It joins a driven wheel, a gear and a small crank in a toy gecko 356 mm long. All three must turn as one, with no keys or screws. Positions are from the crank's end, in mm.

- Crank: nylon, bore 1.12, from 0 to 1.8.
- Inner bearing: nylon hole of 1.6, from 2.1 to 3.2.
- Gear: acetal, bore 1.42, outer face at 7.2, 2.15 wide. Its place along the axle must be sure.
- Outer bearing: nylon hole of 2.1, from 7.4 to 8.5.
- Wheel: nylon, blind bore of 1.92, from 8.7 to 12.5; tyre load acts at 11.2.
- Gear and crank are pushed on from the crank's end.
- Load from a child's push: 7.5 N at the tyre and 75 mN·m between wheel and gear. The crank takes 18 mN·m.
- Greased, indoors, 209 rpm. 200,000 a year.

At 200,000 a year a small stepped pin suits cold heading, which wastes no metal and forms its shoulders in the blow. I use C10C, a soft steel made for it, and nickel-plate it against rust.

The diameters rise one way, 1.2, 1.5 and 2.0 mm, so the gear passes over the crank's step, and gear and crank stop on shoulders at 7.2 and 1.8 mm. Each step is 0.08 mm larger than its bore, and the crests of its knurl 0.14 mm. The same steps run in the bearings with 0.1 mm of play.

Smooth seats would slip. Once the acetal has relaxed to a grip of some 20 MPa, at a friction of 0.2 the gear would hold 0.2 x 20 x π x 1.5² x 2.15 / 2 = 30 of its 75 mN·m; the wheel, at 10 MPa, would hold 48. So each seat has a straight knurl, rolled before plating, of 16 ridges, 0.06 mm deep, with crests 0.06 mm over the step's diameter: from 0.3 to 1.7, 5.2 to 7.1 and 8.9 to 12.2 mm, clear of the bearings. In acetal of 65 MPa the gear's ridges alone hold 16 x 0.06 x 1.9 x 65 x 0.75 = 89 mN·m. In damp nylon of 40 MPa the wheel's hold 16 x 0.06 x 3.3 x 40 x 1 = 127 mN·m, and the crank's 16 x 0.06 x 1.4 x 40 x 0.6 = 32, against 18. The wheel's, 2.06 mm across, still pass through the outer bearing.

The push twists the 1.5 mm step with 75 mN·m. At the root of its knurl, 1.44 mm across, that makes 75 x 16 / (π x 1.44³) = 128 MPa. The crank's step, 1.14 mm across at the root, sees 62 MPa. The tyre's load bends the axle with 7.5 N x 3.25 mm at the outer bearing; 21 N·mm of that reach the 1.5 mm step, or 72 MPa at the knurl's root. The ends are chamfered by 0.15 mm to start the bores.

The model, in CadQuery:

```python
"""Axle."""

import math
import cadquery as cq

PLAY = 0.2  # between moulded faces that run on each other
SPLIT_X = 21.4
CASE_DEPTH = 3.3
AXLE_X = 17.3
CRANK_T = 1.8
AXLE_CHAMFER = 0.15
CRANK_SEAT_D, AXLE_D, WHEEL_SEAT_D = 1.2, 1.5, 2
AXLE_STEPS = [(CRANK_SEAT_D, CRANK_T), (AXLE_D, SPLIT_X + CASE_DEPTH - PLAY - AXLE_X), (WHEEL_SEAT_D, 12.5)]  # diameter, and where it ends: crank and gear stop on the shoulders
AXLE_RIDGES, AXLE_RIDGE_H = 16, 0.06  # of the knurls that keep crank, gear and wheel from slipping
AXLE_KNURLS = [(CRANK_SEAT_D, 0.3, 1.7), (AXLE_D, 5.2, 7.1), (WHEEL_SEAT_D, 8.9, 12.2)]  # diameter of the step, and where the knurl starts and ends: clear of the bearings


def axle_profile(steps):
    """The (r, z) outline of a stepped pin with chamfered ends."""
    c, starts = AXLE_CHAMFER, [0, *[z for _, z in steps]]
    sides = [(d / 2, z) for (d, end), start in zip(steps, starts) for z in (start, end)]
    (r0, _), (r1, length) = sides[0], sides[-1]
    return [(0, 0), (r0 - c, 0), (r0, c), *sides[1:-1], (r1, length - c), (r1 - c, length), (0, length)]


def axle_knurl(d, z0, z1):
    """A straight knurl rolled into a step of d: its ridges rise as far above the step as its grooves sink below."""
    points = []
    for k in range(2 * AXLE_RIDGES):
        r, angle = d / 2 + (-1) ** k * AXLE_RIDGE_H / 2, math.pi * k / AXLE_RIDGES
        points.append((r * math.cos(angle), r * math.sin(angle)))
    return cq.Workplane("XY", origin=(0, 0, z0)).polyline(points).close().extrude(z1 - z0)


def make_axle():
    axle = cq.Workplane("XZ").polyline(axle_profile(AXLE_STEPS)).close().revolve(360, (0, 0), (0, 1))
    for d, z0, z1 in AXLE_KNURLS:
        # Room for the knurls, down to a core inside their grooves
        core = d / 2 - AXLE_RIDGE_H
        room = cq.Workplane("XY", origin=(0, 0, z0)).circle(d).circle(core).extrude(z1 - z0)
        axle = axle.cut(room).union(axle_knurl(d, z0, z1))
    return axle


result = make_axle()
```
